- Props a horizontal arm that carries instruments ahead of a cart's upright.
- Datum: the corner where the upright's front face meets the arm's underside, at a right angle.
- Upright: 35 mm square steel tube; a shelf starts 770 mm below the datum.
- Arm: steel box 25 mm wide and 50 mm high, centred on the upright, ending 1333 mm ahead.
- A post clamp occupies the arm from 870 mm ahead of the datum.
- Loads on the arm: 80 N at 905 mm always, and up to 270 N at its end if someone leans on it.
- Field use in dry weather; 6 a year.

The strut should meet the arm as close to the post clamp as it can, and the upright close to the stiff shelf. At 45 degrees its axis lands 743 mm along each. Its edges then stop about 109 mm short of the clamp and 9 mm above the shelf.

Moments about the datum give (80 × 905 + 270 × 1333) / 743 = 582 N of vertical support, so 823 N along the strut. A 25 × 25 × 1.5 mm S235 tube, 1051 mm long on its axis, buckles at about 23 kN with pinned ends, so bending and knocks matter more than this load. The 25 mm width equals the arm's, which keeps the sides flush.

Each end is mitred at 45 degrees to lie flat on its neighbour for welding. A 4 mm vent on the underside, 90 mm from the lower end, releases gas.

CAD program (OpenSCAD, mm):

```openscad
// Strut. Its axis runs up along x from the origin, which lies on the upright's front face, 743 mm below the datum; its underside is toward -y. ARM_Z and STRUT_Z are heights above the ground.

$fn = 96;

WALL = 1.5;
ARM_Z = 1530;
ARM_H = 50;
LIGHT_TUBE = 25;  // width of the strut's square tube
STRUT_Z = 762;  // where a strut leaves its upright
STRUT_ANGLE = 45;
VENT_D = 4;  // vent of each closed tube
VENT_AT = 90;
BLADE_WALL = 2;
STRUT_L = (ARM_Z - ARM_H / 2 - STRUT_Z) / sin(STRUT_ANGLE);
eps = 0.01;

module rounded_rectangle(w, h, r) {
    offset(r = r) square([w - 2 * r, h - 2 * r], center = true);
}

// Rectangular tube along x, w across y and h across z, with a mitre at each end.
module box_tube(w, h, wall, x0, x1, start = 0, end = 0) {
    lean0 = w * tan(start);
    lean1 = w * tan(end);
    intersection() {
        translate([x0 - w, 0, 0])
            rotate([90, 0, 90])
                linear_extrude(height = x1 - x0 + 2 * w)
                    difference() {
                        rounded_rectangle(w, h, 2 * wall);
                        rounded_rectangle(w - 2 * wall, h - 2 * wall, wall);
                    }
        linear_extrude(height = 2 * h, center = true)
            polygon([[x0 - lean0, -w], [x1 - lean1, -w], [x1 + lean1, w], [x0 + lean0, w]]);
    }
}

w = LIGHT_TUBE;
x = VENT_AT;

difference() {
    box_tube(LIGHT_TUBE, LIGHT_TUBE, WALL, 0, STRUT_L, STRUT_ANGLE, STRUT_ANGLE - 90);
    translate([x, -w / 2 - eps, 0])
        rotate([-90, 0, 0])
            cylinder(d = VENT_D, h = 2 * BLADE_WALL + eps);
}
```
